Rain and outside air must not pass between the foot of an oil tank's rear wall and the sheet-metal apron in front of it. The tank's face is flat and 1,280 wide; the apron's upright edge, about 35 high, stands 3 from that face along the whole width and is pushed into place after the seal is on. The joint is outdoors, reaches about 75 °C beside the warm tank and has to follow small waves in both sheets; 200 are needed a year.

The gap is 3 and neither face is truly flat, so the seal has to be soft and thicker than the gap. Foam tape 4 thick is pressed in by a quarter, which takes up the waves with little force on a thin sheet edge.

Closed cells keep it from soaking up rain, and EPDM stands both weather and 75 °C.

The tape is 12 wide. On an edge 35 high that leaves at least 8 of flat above and below, so it need not be placed exactly. It is one length of 1,280, the full width of the tank, without a joint.

It is cut from a roll and stuck to the tank, so that it stays put while the apron is pushed against it.

The model, in OpenSCAD:

```openscad
// Apron seal.

$fn = 96;

TAPE_W = 12;
TAPE_T = 4;
TANK_L = 1280;

translate([-TANK_L / 2, -TAPE_W / 2, 0])
    cube([TANK_L, TAPE_W, TAPE_T]);
```
